Closes each end of a rail trolley's chassis and ties its side walls; the far one is also the switch panel. 200 a year, one pattern for both ends. x runs from the centre line, seen from inside; z from the path.
- Side walls: outer faces at x ±222, reaching at least z 345.
- Nose: a U, 790 wide, z 52 to 218, open below, with a 3 mm roof on top.
- Side covers: inner faces at x ±362; their roofs rest on the plate at z 257.
- Seven 22 mm panel devices: z 295 at x -175, -125, -70, 0, 70, 160; and x 35, z 255.
- Far end: motor bracket at x 110 to 116, z 113 to 277.
- Near end: a 6 mm cable at x 0, z 130, and a 4 mm sensor cable 342 to one side at z 170, in a 16 mm grommet.
- A hand must reach inside through the nose.
- Side thrust of 1 kN at the lower edge. Humid air.

One flat plate can be wall tie, cover rest and switch panel, so I laser-cut it from 4 mm S235 and paint it after welding.

- The outline follows the neighbours in steps: 790 wide behind the nose, 720 behind the covers, which leaves 2 mm a side, and 444 between the walls' outer faces up to z 345.
- The shoulder at z 257 carries the cover roofs.
- Seven 22.3 mm holes take the devices. The near plate has them too, unused; that is the price of one pattern.
- The hand hole is 270 x 110 with 25 mm corners. It stops at x 80, 30 mm short of the motor bracket, and also passes the 6 mm cable.
- A 16.5 mm hole on each side takes the sensor cable's grommet.
- The strip under the hand hole is 33 mm deep, and the thrust acts 16.5 mm below its middle, so it also bends the strip. Even if one end took it all: 1,000 N / (33 x 4) + 1,000 x 16.5 / (4 x 33² / 6) = 7.6 + 22.7 = 30 MPa, against a yield of 235 MPa.

The part in build123d (millimetres):

```python
"""End plate."""

from functools import cache
from build123d import *

PANEL_HOLE = 22.3
WALL_X = 218
WALL_T = 4
WALL_Z = (40, 345)
WALL_OUT = WALL_X + WALL_T
BODY_X = 365
BODY_Z = (52, 260)
COVER_T = 3
NOSE_X = 395
NOSE_TOP = 221
CAP_T = 3
PATH_SENSOR = (-342, -973)
PATH_CABLE_Z = 170
GLAND_HOLE = 16.5
REAR_SWITCHES = {"isolator": (-70, 295), "stop": (70, 295), "charging": (0, 295), "lowering": (160, 295), "lift": (-125, 295), "reset": (-175, 295), "brake": (35, 255)}
CUT = Mode.SUBTRACT
Y = Vector(0, 1, 0)


def both(half):
    return (-half, half)


def oblong(u, v, radius=0):
    """A rectangle between two pairs of limits."""
    with BuildSketch() as sketch:
        with Locations((sum(u) / 2, sum(v) / 2)):
            Rectangle(abs(u[1] - u[0]), abs(v[1] - v[0]))
        if radius:
            fillet(sketch.vertices(), radius)
    return sketch.sketch


def outline(points, radius=0, inset=0):
    with BuildSketch() as sketch:
        with BuildLine():
            Polyline(*points, close=True)
        make_face()
        if inset:
            offset(amount=-inset, kind=Kind.INTERSECTION)
        if radius:
            fillet(sketch.vertices(), radius)
    return sketch.sketch


def circles(centres, diameter):
    with BuildSketch() as sketch:
        with Locations(*centres):
            Circle(diameter / 2)
    return sketch.sketch


def across_axis(axis):
    return Plane.YZ if axis.X else Plane.XZ if axis.Y else Plane.XY


def pad(axis, sketch, span, mode=Mode.ADD):
    """Extrudes a sketch between two stations of an axis. Its coordinates are (y, z) along X, (x, z) along Y, (x, y) along Z."""
    extrude(Pos(axis * min(span)) * (across_axis(axis) * sketch), abs(span[1] - span[0]), dir=axis, mode=mode)


def holes(axis, centres, diameter, span=both(2500)):
    pad(axis, circles(centres, diameter), span, CUT)


@cache
def make_end_plate():
    shoulder, edge, low = BODY_Z[1] - COVER_T, BODY_X - COVER_T - 2, NOSE_TOP - CAP_T
    half = [(NOSE_X, BODY_Z[0]), (NOSE_X, low), (edge, low), (edge, shoulder), (WALL_OUT, shoulder), (WALL_OUT, WALL_Z[1])]
    with BuildPart() as plate:
        pad(Y, outline(half + [(-x, z) for x, z in half[::-1]]), (-WALL_T, 0))
        holes(Y, REAR_SWITCHES.values(), PANEL_HOLE)
        holes(Y, [(x, PATH_CABLE_Z) for x in both(PATH_SENSOR[0])], GLAND_HOLE)  # cable ways
        pad(Y, oblong((-190, 80), (85, 195), 25), both(WALL_T), CUT)  # hand hole
    return plate.part


result = make_end_plate()
```
